Design the piece that stops a toy car's axle from wandering sideways. It sits on the axle between the frame's two walls and turns with it.

- Datum: midway between the walls, whose inner faces are at ±10.45 mm. End float should be 0.4 to 0.8 mm.
- The axle is a plain steel rod, 1.985 to 2.035 mm, with 0.3 mm chamfers. It comes through a 2.2 mm hole in one wall, is pushed through this piece while that is held by hand between the walls, and leaves by the other hole.
- The frame's deck is 5.3 mm above the axle's centre.
- The ends rub on nickel-plated steel at up to 1,160 rpm, with little or no grease.
- It should go in either way round.
- Quantity: 100,000 a year.

With 20.9 mm between the walls, a length of 20.3 mm leaves 0.6 mm of float, in the middle of the range. The outside is 5 mm, well under the deck. Acetal rubs on plated steel without needing grease, and moulds to this shape with a core pin from each end.

The rod arrives loosely aimed, so each end opens in a 2.8 mm mouth that tapers to a 2.05 mm guide. Only then does the rod meet the land: 1.94 mm bore, 1.5 mm long, in the middle. A full-length press bore would take far more force and could catch the rod's tip at an angle.

Both halves are alike, so it cannot go in the wrong way round. The outside narrows slightly toward both ends for draft.

The part in build123d (millimetres):

```python
"""Axle sleeve. Alike at both ends: a funnel leads the axle into a guide, and on to the land in the middle."""

from math import radians, tan
from build123d import *

DRAFT = 0.6  # degrees, on the outside; the guide and the land have none
SLOPE = tan(radians(DRAFT))
LEAD_IN = 0.3
SLIP_BORE, PRESS_BORE = 2.05, 1.94
END_FLOAT = 0.6
SLEEVE_D, SLEEVE_MOUTH_D, SLEEVE_GUIDE, SLEEVE_GRIP = 5, 2.8, 6, 1.5  # between the walls, where it holds the axle both ways
CHANNEL_W = 22.5
CHANNEL_T = 0.8
SLEEVE_L = CHANNEL_W - 2 * CHANNEL_T - END_FLOAT


def rounded(corners):
    """A face from corners (x, y) or (x, y, radius)."""
    with BuildSketch() as face:
        Polygon(*[c[:2] for c in corners], align=None)
        for x, y, radius in (c for c in corners if len(c) == 3):
            fillet(face.vertices().sort_by_distance((x, y, 0))[0], radius)
    return face.sketch


end, slip, land, mouth = SLEEVE_L / 2, SLIP_BORE / 2, PRESS_BORE / 2, SLEEVE_MOUTH_D / 2
with BuildPart() as sleeve:
    with BuildSketch(Plane.XZ):
        add(rounded([(land, 0), (SLEEVE_D / 2, 0), (SLEEVE_D / 2 - end * SLOPE, end, LEAD_IN), (mouth + LEAD_IN, end), (mouth, end - LEAD_IN),
                     (slip, SLEEVE_GUIDE / 2), (slip, SLEEVE_GRIP / 2 + LEAD_IN), (land, SLEEVE_GRIP / 2)]))
        mirror(about=Plane.XZ)
    revolve(axis=Axis.Z)

result = sleeve.part
```
